A drone's arm folds at a hinge and is locked open by a threaded sleeve. This part is the arm's half of the hinge. Datum: x along the arm's axis, from the hinge pin outward.

- Fixed half: ears 18.2 mm apart on a pin at x = 0, 33 mm beside the arm's axis. Its half-round tongue fills the far side of the axis up to x = 38.
- Pin bushes: 10 mm outside, with 1 mm flanges.
- Locked sleeve: inside taper of 3° a side, 52.6 mm across at x = 14 and narrowing outward; M50 x 3 thread from x = 42 to 64; plain 45.4 mm bore from 75 to 93. It must not creep loose.
- Arm tube: 40 mm outside, from x = 47 outward.
- Lead guard: pressed into a 31 mm bore from the tube's side, with a flange 39.6 x 1 mm against the tube's end.
- Rotor thrust: 210 N at x = 472.
- The pin leans 24.5° to either side, depending on the corner. One part for all; 1,200 a year.

Nearly every surface here is round about the arm's axis, so the part is turned from 6061-T6 bar, and only the lug and the split are milled.

Up to x = 38.5 one half is cut away, which leaves a tongue that lies flat against the fixed one. Its outside follows the sleeve's taper, so the sleeve wedges both together. The M50 x 3 thread runs from 44 to 70. The lug is 16 mm thick; with two bush flanges it has 0.2 mm of play between the ears.

The tube is bonded into a 40.1 mm bore over 43 mm, and two short cross pins back up the glue. Their holes are drilled at both +24.5° and -24.5°, so one leaf fits every corner.

An O-ring in a groove at x = 85 drags on the sleeve and keeps it from creeping. The wall under that groove is the thinnest, 1.35 mm. There 210 N x 0.387 m = 81 N m gives 46 MPa, even without the tube's help.

The model, in CadQuery:

```python
"""Hinge leaf."""

from math import cos, radians, sin, sqrt, tan
import cadquery as cq

HINGE_LEAN = 24.5
WAY_D = 31
PIN_Y = 33
BUSH_D = 10
LUG_HALF = 8
LUG_R = 8.5
LUG_LEAN = 48
LUG_FILLET = 3
LUG_BLEND = 4.1
TAPER_FROM = 14
TAPER_D = 52.6
TAPER = 3
SHELL_D, SHELL_X, SPLIT_X = 50, 1, 38.5
LOCK_D = 50
LOCK_FROM = 44
LOCK_TO = 70
RELIEF_D = 46
BARREL_D = 45
BARREL_END = 90
SEAL_X = 85
SEAL_D = 42.8
SEAL_W = 2
TUBE_D = 40
TUBE_X = 47
CROSS_PIN_X = 77
CROSS_PIN_D = 4
GUARD_FLANGE = (39.6, 1)


def turn_x(profile):
    """Revolves (diameter, x) about X."""
    # drawn on the -Y side, so that the seams stay clear of the lug
    plane = cq.Plane(origin=(0, 0, 0), xDir=(1, 0, 0), normal=(0, 0, -1))
    return cq.Workplane(plane).polyline([(x, d / 2) for d, x in profile]).close().revolve(360, (0, 0, 0), (1, 0, 0))


def taper_d(x):
    return TAPER_D - 2 * (x - TAPER_FROM) * tan(radians(TAPER))


def keyhole(d, half, tip, radius, start, end):
    """A round along X with a lug toward +Y, blended in."""
    plane = cq.Workplane("YZ", origin=(start, 0, 0))
    lug = plane.center(tip / 2, 0).rect(tip, 2 * half).extrude(end - start)
    return (
        cq.Workplane("YZ", origin=(start, 0, 0))
        .circle(d / 2)
        .extrude(end - start)
        .union(lug)
        .edges("|X")
        .edges("<Y")
        .fillet(radius)
    )


LEAF_DISC_X, GUARD_X = 15, TUBE_X - GUARD_FLANGE[1]
LEAF_OUTSIDE = [(BARREL_D - 1, BARREL_END), (BARREL_D, BARREL_END - 0.5),
                (BARREL_D, SEAL_X + SEAL_W / 2), (SEAL_D, SEAL_X + SEAL_W / 2), (SEAL_D, SEAL_X - SEAL_W / 2), (BARREL_D, SEAL_X - SEAL_W / 2),
                (BARREL_D, LOCK_TO), (LOCK_D - 4, LOCK_TO), (LOCK_D, LOCK_TO - 2), (LOCK_D, LOCK_FROM),
                (RELIEF_D, LOCK_FROM), (RELIEF_D, SPLIT_X), (taper_d(SPLIT_X), SPLIT_X), (taper_d(LEAF_DISC_X), LEAF_DISC_X)]
LEAF_INSIDE = [(TUBE_D + 1.1, BARREL_END), (TUBE_D + 0.1, BARREL_END - 0.5), (TUBE_D + 0.1, GUARD_X), (WAY_D + 0.6, GUARD_X), (WAY_D, GUARD_X - 0.3)]


def lug_outline():
    """The leaf's lug from above."""
    lean = radians(LUG_LEAN)
    shoulder = (LUG_R * sin(lean), PIN_Y + LUG_R * cos(lean))
    end_x = LEAF_DISC_X + 1
    # centre of the blend between the round and the shell's end
    reach = LUG_R + LUG_BLEND
    blend_x = SHELL_X - LUG_BLEND
    blend_y = PIN_Y - sqrt(reach**2 - blend_x**2)
    on_round = (blend_x * LUG_R / reach, PIN_Y + (blend_y - PIN_Y) * LUG_R / reach)
    return (
        cq.Workplane("XY")
        .moveTo(SHELL_X, 0)
        .lineTo(end_x, 0)
        .lineTo(end_x, shoulder[1] - (end_x - shoulder[0]) * tan(lean))
        .lineTo(*shoulder)
        .threePointArc((-LUG_R, PIN_Y), on_round)
        .tangentArcPoint((SHELL_X, blend_y), relative=False)
        .close()
    )


far = 2 * BARREL_END

# the hinged end keeps only its +Y half
leaf = turn_x([(0, BARREL_END)] + LEAF_OUTSIDE + [(0, LEAF_DISC_X)]).cut(
    cq.Workplane("XY")
    .box(far, far, far, centered=(False, False, True))
    .translate((SPLIT_X - far, -far, 0))
)

lug = keyhole(SHELL_D, LUG_HALF, PIN_Y + 2 * LUG_R, LUG_FILLET, -2 * LUG_R, LEAF_DISC_X).intersect(
    lug_outline().extrude(far, both=True)
)
leaf = leaf.union(lug)

# the way through shell and barrel
leaf = leaf.cut(turn_x([(0, BARREL_END)] + LEAF_INSIDE + [(WAY_D, 0), (0, 0)]))

leaf = leaf.cut(cq.Workplane("XY", origin=(0, PIN_Y, 0)).circle(BUSH_D / 2).extrude(LUG_HALF + 1, both=True))
for lean in (-HINGE_LEAN, HINGE_LEAN):
    leaf = leaf.cut(
        cq.Workplane("XY", origin=(CROSS_PIN_X, 0, 0))
        .circle(CROSS_PIN_D / 2)
        .extrude(LOCK_D / 2, both=True)
        .rotate((0, 0, 0), (1, 0, 0), lean)
    )

result = leaf
```
